- Job: one of two level beams that carry the deck, dispensing wall and freezer shelf inside a vending kiosk.
- Datum: the beam's front end, on its top centreline.
- Front: it meets the flat rear face of a 40 mm square cross rail, tops flush.
- Support: a 40 mm square leg, centred 534 mm back, whose top is 40 mm below the datum.
- Sheets on top are held by 4.2 mm tapping screws at 24, 89, 364, 414 and 749 mm.
- On one beam, a panel below is held by the same kind of screw at 233 mm.
- Room: pipework starts 799 mm back.
- Load: 400 N downward at 739 mm, knocks in transit included.
- Environment: indoors, with occasional drips.
- Quantity: 400 a year.

The load hangs behind the leg, so this is a short cantilever. From the leg's rear edge the lever is 739 - 554 = 185 mm, and the moment 74 N m.

Square steel tube of 40 x 40 x 2 matches the rail and fills the height over the leg. Its section modulus is 3670 mm³, so the stress is 20 MPa. The 2 mm wall also gives the tapping screws their thread.

I saw it square to 764 mm, which passes the last screw by 15 mm and leaves 35 mm to the pipework. Five 3.3 mm pilots go through the top wall and one through the bottom wall, drilled in a jig before welding. Both beams get the bottom pilot, though only one uses it, so left and right are the same piece. After welding to rail and leg, it is powder-coated with the frame.

CAD program (build123d, mm):

```python
"""Stringer. The origin is at the front end on the tube's axis, 20 mm below the brief's datum; x runs to the back."""

from build123d import *

X = Vector(1, 0, 0)
Z = Vector(0, 0, 1)
CUT = Mode.SUBTRACT
PILOT = 3.3
CASTER_H = 82
PAD_T = 8
PLINTH_H = 40
FLOOR = CASTER_H + PAD_T + PLINTH_H
DOOR_T = 43
GAP = 3
FRONT = DOOR_T + GAP
TUBE = 40
TUBE_WALL = 2
TABLE_END = 850
WALL_SCREW_X = 450
DECK_SCREW_X = (110, 175)
SHELF_SCREW_X = (500, 835)
LIFT_X = FRONT + TUBE
PANEL = Vector(300, 340, FLOOR)
PANEL_BOLT_X = 19


def at(point, way=Z, spin=0):
    """A place whose z points along way. For a level way its y points up."""
    way = Vector(way)
    return Plane(point, x_dir=X if abs(way.Z) > 0.99 else Z.cross(way), z_dir=way).location * Rot(0, 0, spin)


def bosses(points, way, d, length, mode=Mode.ADD):
    with Locations(*[at(p, way) for p in points]):
        Cylinder(d / 2, length, align=(Align.CENTER, Align.CENTER, Align.MIN), mode=mode)


def holes(points, way, d, depth):
    bosses(points, way, d, depth, CUT)


def box_section(plane, w, h, wall):
    with BuildSketch(plane) as sketch:
        Rectangle(w, h)
        Rectangle(w - 2 * wall, h - 2 * wall, mode=CUT)
    return sketch.sketch


with BuildPart() as part:
    extrude(box_section(Plane.YZ, TUBE, TUBE, TUBE_WALL), TABLE_END - LIFT_X)
    holes([(x - LIFT_X, 0, TUBE / 2) for x in (*DECK_SCREW_X, WALL_SCREW_X, *SHELF_SCREW_X)], -Z, PILOT, TUBE_WALL)
    holes([(PANEL.X + PANEL_BOLT_X - LIFT_X, 0, -TUBE / 2)], Z, PILOT, TUBE_WALL)

result = part.part
```
